- Cushions the side of the pelvis under the hip belt of a worn load frame.
- The belt is 50 mm wide. From 102 mm beside the middle of the back it turns 90° at a radius of 70, runs straight for 70, then turns 90° across the front at a radius of 110 and runs straight for 62 to the middle of the buckle.
- A lumbar pad covers the back to 100 mm from the middle.
- The front must stay free for the buckle and for pulling the strap tight.
- The belt is drawn hand-tight; the payload goes down the frame's legs.
- Skin-warm, with sweat, for up to 8 hours.
- One on each side, 40 a year.

A hand-tight belt hurts at its edges first, so the pad is 60 high and stands 5 mm proud of the webbing above and below. At 10 mm thick it still follows the tighter bend, where its inner face has a radius of 60.

It begins 2 mm from the lumbar pad, so the wearer feels no hard gap. From there it covers the whole rear bend and the straight flank, then 50° of the front bend. That makes about 276 mm along the belt and leaves the rest of the front to the buckle.

The piece is a plain rectangle of foam sheet, cut flat and glued to the belt's inner face, where it takes the curve. With no top or bottom of its own, the same piece serves both sides.

CAD program (FreeCAD, mm):

```python
"""Belt pad, curved as it lies on the belt's right side. x is forward, y to the left, z up; the origin is at the middle of the back, at half the belt's height and 16 behind its inner face."""

import math
import FreeCAD as App
import Part
from FreeCAD import Vector

BEAM = 30
WEB_T = 1
BACK_PAD_T = 10
BELT_BACK, BELT_REAR_R, BELT_FLANK, BELT_FRONT_R, BELT_PAD_H, BELT_PAD_ARC = 102, 70, 70, 110, 60, 50  # from the middle of the back round to the front


def polar(r, angle):
    return Vector(r * math.cos(math.radians(angle)), r * math.sin(math.radians(angle)), 0)


def arc(centre, r, start, end):
    points = [centre + polar(r, a) for a in (start, (start + end) / 2, end)]
    return Part.Arc(*points).toShape()


def line(p, q):
    return Part.LineSegment(p, q).toShape()


BELT_REAR = BEAM / 2 + WEB_T
width = BELT_PAD_H

# centres of the rear and front bends
rear = Vector(BELT_REAR + BELT_REAR_R, -BELT_BACK, -width / 2)
front = rear + Vector(BELT_FLANK, BELT_FRONT_R - BELT_REAR_R, 0)
rear_inner_r = BELT_REAR_R - BACK_PAD_T
front_inner_r = BELT_FRONT_R - BACK_PAD_T
front_end = 270 + BELT_PAD_ARC

band = Part.Face(Part.Wire([
    arc(rear, BELT_REAR_R, 180, 270),
    line(rear + polar(BELT_REAR_R, 270), front + polar(BELT_FRONT_R, 270)),
    arc(front, BELT_FRONT_R, 270, front_end),
    line(front + polar(BELT_FRONT_R, front_end), front + polar(front_inner_r, front_end)),
    arc(front, front_inner_r, front_end, 270),
    line(front + polar(front_inner_r, 270), rear + polar(rear_inner_r, 270)),
    arc(rear, rear_inner_r, 270, 180),
    line(rear + polar(rear_inner_r, 180), rear + polar(BELT_REAR_R, 180)),
]))

result = band.extrude(Vector(0, 0, width))
Part.show(result)
```
